A gear motor's 8 mm shaft carries a pinion, and its free end needs a second support, or the mesh bends it. Please design that support.

Datum: the motor bracket's front face is z = 0, the shaft is at x = y = 0, and the driven wheel's axis is at y = +77.
- Pinion: 38 mm over its teeth, z 4.5 to 14.5.
- Wheel: 62 mm tip radius, z 4 to 15. Behind it a hub of 42 mm radius runs on to z 32, where a turning disc begins.
- Bars turn round the wheel's axis, with their inner edge at radius 101.
- The shaft ends at z 23, with a 608 bearing (8 x 22 x 7) on it from z 16 to 23.
- The bracket, 7 mm thick, has two 4.5 mm holes at x ±26, y -3, reached from behind.

At peak the mesh pushes the shaft with 530 N at z 9.5. The gearbox's own bearing is near z -7. It lives inside a damp spool, and 60 a year are built.

The outer bearing takes about 16.5/26.5 of the load, or 330 N. Two legs with a beam across carry it, milled in one piece from 6061 so that nothing can shift between them.

The legs are 11 mm thick and 16 high, and pass the pinion's teeth with 1.7 mm. Even as plain cantilevers they see only about 25 MPa. M4 threads in their feet take screws from behind the bracket.

The beam is 9 mm thick and starts at z 16, 1 mm behind the wheel. Its 28 mm boss has a 21.99 mm seat, a light press for the outer ring, with 3 mm of wall round it. A 2 mm lip with an 18.5 mm hole stops the bearing. The 4.5 mm holes leave play round the screws, so the bearing centres the bridge on the shaft before they are tightened.

CAD program (CadQuery, mm):

```python
"""Pinion bridge. It stands on the bracket, astride the pinion; its bearing centres it before the screws are tightened."""

import math
import cadquery as cq

PITCH = {2.5: 0.45, 3: 0.5, 4: 0.7, 6: 1}
REEL_SHAFT = (8, 30, 16.5)
END_THREAD_L = 12
SMALL_BEARING = (8, 22, 7)
SMALL_SHOULDER_D = 18.5
SMALL_SEAT_D = SMALL_BEARING[1] - 0.01
BRACKET_T = 7
BRIDGE_LEG, BRIDGE_LEG_D, BRIDGE_BOSS_D, BRIDGE_T = (26, -3), 11, 28, 9  # it carries the far end of the motor's shaft


def both(points):
    """Each point, and its mirror image across the centre plane."""
    return [(side * p[0], *p[1:]) for p in points for side in (1, -1)]


def turned(points):
    """A turned piece about Z, from its (radius, z) outline."""
    return cq.Workplane("XZ").polyline(points).close().revolve(360, (0, 0, 0), (0, 1, 0))


def drill_point(d):
    return d / 2 * math.tan(math.radians(20))


def tapped_hole(size, depth):
    """A blind thread above z = 0; the tap drill goes three pitches deeper."""
    core, floor = size - PITCH[size], depth + 3 * PITCH[size]
    return turned([(0, 0), (size / 2, 0), (size / 2, depth), (core / 2, depth), (core / 2, floor), (0, floor + drill_point(core))])


BRIDGE_LEGS, BRIDGE_Z = both([BRIDGE_LEG]), REEL_SHAFT[1] - SMALL_BEARING[2] - BRACKET_T

seat = SMALL_SEAT_D / 2
boss_r = BRIDGE_BOSS_D / 2

# the beam ends at the axes of the legs, which rise through its full thickness and round its ends
beam = (
    cq.Workplane("XY", origin=(0, 0, BRIDGE_Z))
    .circle(boss_r)
    .extrude(BRIDGE_T)
    .union(
        cq.Workplane("XY", origin=(0, BRIDGE_LEG[1], BRIDGE_Z))
        .rect(2 * BRIDGE_LEG[0], BRIDGE_LEG_D)
        .extrude(BRIDGE_T)
    )
    .edges("|Z")
    .edges(cq.selectors.BoxSelector((-boss_r, -boss_r, BRIDGE_Z), (boss_r, boss_r, BRIDGE_Z + BRIDGE_T)))
    .fillet(8)
)
legs = cq.Workplane("XY").pushPoints(BRIDGE_LEGS).circle(BRIDGE_LEG_D / 2).extrude(BRIDGE_Z + BRIDGE_T)

bridge = beam.union(legs)
for x, y in BRIDGE_LEGS:
    bridge = bridge.cut(tapped_hole(4, END_THREAD_L).translate((x, y, 0)))

bearing_seat = turned([(0, 0), (seat + 0.3, 0), (seat, 0.3), (seat, SMALL_BEARING[2]), (0, SMALL_BEARING[2])])
bridge = bridge.cut(bearing_seat.translate((0, 0, BRIDGE_Z)))
bridge = bridge.cut(cq.Workplane("XY").circle(SMALL_SHOULDER_D / 2).extrude(BRIDGE_Z + BRIDGE_T + 1))

result = bridge
```
